Spray must not pass round the battery drawer at the tail of a delivery robot. The drawer's end plate is 290 × 62 mm; centred on it, a body of 272 × 52 mm with its upper corners cut off by 9 mm passes through a port that is 1.5 mm larger all round, with a 1 mm chamfer at its mouth, and once two key locks are turned the plate stands 2.8 mm from the port's flat face. For the first 19 mm from the plate the body is only a neck, 188 mm wide and 52 mm high, with a lock on either side. The seal goes between plate and face, is squeezed afresh at every battery change, and must let the locks turn easily by hand; 150 robots a year need one each.

The keys have to turn easily, so softness decides. I take soft EPDM foam, 4 mm thick, which the locked plate squeezes to 2.8 mm, or by 30 %. That leaves enough spring to follow small errors in plate and face.

The ring fills the end plate's outline, so it is glued on flush with the plate's edges, which centre it; the body's neck would do so only up and down. Its opening is 0.3 mm larger all round than the drawer's body. Beyond the port's chamfer it still covers 6.5 mm at the ends and 2.5 mm above and below. At about 15 kPa, those 2,300 mm² push back with 34 N, and the strip over the chamfer adds some 5 N: about 20 N on each lock.

The inner edge follows the body's cut corners, where the ring is widest. EPDM stands weather and wetting. The ring is cut in one piece from sheet, so there is no joint to leak.

The model, in build123d:

```python
"""Pack gasket. On the drawer's plate. Soft EPDM foam, 15 kPa as squeezed: 20 N on each lock."""

import math
from build123d import *

PACK_W = 272
PACK_H = 52
PACK_GASKET_T = 4
PACK_KEY = 9
Z = Vector(0, 0, 1)
CUT = Mode.SUBTRACT


def tan(degrees):
    return math.tan(math.radians(degrees))


def outline(points, radii=0, plane=Plane.XY):
    """A closed polygon with rounded corners."""
    with BuildSketch(plane) as sketch:
        Polygon(*points, align=None)
        for point, radius in zip(points, radii if isinstance(radii, (list, tuple)) else [radii] * len(points)):
            if radius:
                fillet(sketch.vertices().sort_by_distance((*point, 0))[0], radius)
    return sketch.sketch


def both_sides(half):
    """The corners of a shape that is symmetric about its second axis."""
    return half + [(-a, b) for a, b in reversed(half) if a]


def plate(points, radii, thickness, holes=()):
    """A flat piece with round holes, as (diameter, [centres])."""
    with BuildSketch() as sketch:
        add(outline(points, radii))
        for d, centres in holes:
            with Locations(*centres):
                Circle(d / 2, mode=CUT)
    extrude(sketch.sketch, thickness, dir=Z)


def rectangle(width, height, centre=(0, 0)):
    return [(centre[0] + a * width / 2, centre[1] + b * height / 2) for a, b in ((-1, -1), (1, -1), (1, 1), (-1, 1))]


def pack_section(grow=0):
    """The case's outside: corners and their radii. Its upper corners are cut off, as are the port's, so that it can't go in upside down."""
    w, h, key = PACK_W / 2 + grow, PACK_H / 2 + grow, PACK_KEY + grow * (1 - tan(22.5))
    return both_sides([(w, -h), (w, h - key), (w - key, h)]), 2


HATCH = (PACK_W + 18, PACK_H + 10)

with BuildPart() as gasket:
    plate(rectangle(*HATCH), 5, PACK_GASKET_T)
    extrude(outline(*pack_section(0.3)), PACK_GASKET_T, dir=Z, mode=CUT)

result = gasket.part
```
